Joins a sauce pump's spout to the valve cup under the lid. Heights are from the lid's underside, on the spout's axis.

- Lid: 1.5 mm thick, slot 16.8 x 19.8 mm. A nut above it, M16 x 1 and 10 mm high, clamps this part to the lid.
- Spout tube: 12 mm outside, 10.4 mm bore, starting at +14.5 mm; permanent joint.
- Cup: mouth at -2.5 mm; straight 22.2 mm bore from -9.5 to -25 mm; all heights ±1 mm. Its rim has a notch 3.2 mm wide and 5 mm deep at the rear, to fix the spout's direction.
- Loose 12.7 mm ball in the cup, centre at -31.6 mm when shut. It must lift 3 to 6 mm and let sauce pass.
- 2 bar, which pushes this part up with 77 N; the cup must pull off by hand.
- 3,000 a year; acidic food.

Four jobs lie on one axis, so this is one turned piece of 304.

- **Clamp:** a 25 mm flange bears under the lid, covering the slot's ends by 2.6 mm, and takes the 77 N. The M16 neck passes through to the nut. Above the thread a cone leaves room for the weld bead, and a socket 0.5 mm deep centres the spout.
- **Seal:** the plug is 22 mm across. Its 18 mm groove squeezes a standard 2.62 mm O-ring by 20%, and lies low enough to stay in the straight bore if the cup sits 1 mm out.
- **Ball stop:** two prongs end at -23.5 mm and stop the ball after 4.5 mm, or 3.5 to 5.5 mm with the cup's error. The 8 mm slot between them opens 104 mm² to the sides, against the tube's 85 mm².
- **Direction:** a 3 mm dowel is pressed into the plug, in line with the notch. Its hole is blind, since a through hole would bypass the ring.

CAD program (CadQuery, mm):

```python
"""Adaptor."""

import cadquery as cq
from math import radians, tan

LID_T = 1.5
EDGE = 0.5  # chamfer of turned ends
DRILL_POINT = tan(radians(20)) / 2  # height of a 140 degree point, in diameters
OUTLET_BORE = 22.2
PIN_D = 3
PIN_DROP = 3.5
PIN_HOLE = PIN_D - 0.02
PIN_HOLE_H = 4
TUBE_D, TUBE_WALL = 12, 0.8
PASSAGE = TUBE_D - 2 * TUBE_WALL  # this part's bore, flush with the spout tube's
SOCKET_D, SOCKET_H = TUBE_D + 0.1, 0.5  # centres and stops a tube's end; so shallow that the weld melts it away
COLLAR_H = 10
ADAPTOR_D = 16
BEAD_D, BEAD_H = 13.5, 3.5  # the weld bead above the collar, as a cone on the adaptor
FLANGE_D, FLANGE_H, PLUG_D, PLUG_H, PLUG_LAND = 25, 1.5, OUTLET_BORE - 0.2, 15, 2.5
SPOUT_GROOVE_D = 18
SPOUT_GROOVE_W = 3.6
PRONG_D, PRONG_H, SLOT_W = 14, 7, 8
ADAPTOR_H = LID_T + COLLAR_H + BEAD_H

# Plug, flange and threaded neck; two prongs stop the outlet ball
plug = -FLANGE_H - PLUG_H
groove = plug + PLUG_LAND
adaptor = (
    cq.Workplane("XZ")
    .polyline([
        (PASSAGE / 2, plug - PRONG_H), (PRONG_D / 2, plug - PRONG_H), (PRONG_D / 2, plug),
        (PLUG_D / 2 - EDGE, plug), (PLUG_D / 2, plug + EDGE),
        (PLUG_D / 2, groove), (SPOUT_GROOVE_D / 2, groove),
        (SPOUT_GROOVE_D / 2, groove + SPOUT_GROOVE_W), (PLUG_D / 2, groove + SPOUT_GROOVE_W),
        (PLUG_D / 2, -FLANGE_H), (FLANGE_D / 2, -FLANGE_H), (FLANGE_D / 2, 0),
        (ADAPTOR_D / 2, 0), (ADAPTOR_D / 2, ADAPTOR_H - BEAD_H), (BEAD_D / 2, ADAPTOR_H),
        (SOCKET_D / 2, ADAPTOR_H), (SOCKET_D / 2, ADAPTOR_H - SOCKET_H), (PASSAGE / 2, ADAPTOR_H - SOCKET_H),
    ])
    .close()
    .revolve(360, (0, 0), (0, 1))
)
slot = (
    cq.Workplane("XY", origin=(0, 0, plug - EDGE - PRONG_H))
    .box(2 * PRONG_D, SLOT_W, PRONG_H, centered=(True, True, False))
)
# the pin's blind hole
pin_hole = (
    cq.Workplane("YZ", origin=(0, PLUG_D / 2 - PIN_HOLE_H, -FLANGE_H - PIN_DROP))
    .polyline([(-PIN_HOLE * DRILL_POINT, 0), (PLUG_D, 0), (PLUG_D, PIN_HOLE / 2), (0, PIN_HOLE / 2)])
    .close()
    .revolve(360, (0, 0), (1, 0))
)

result = adaptor.cut(slot).cut(pin_hole)
```
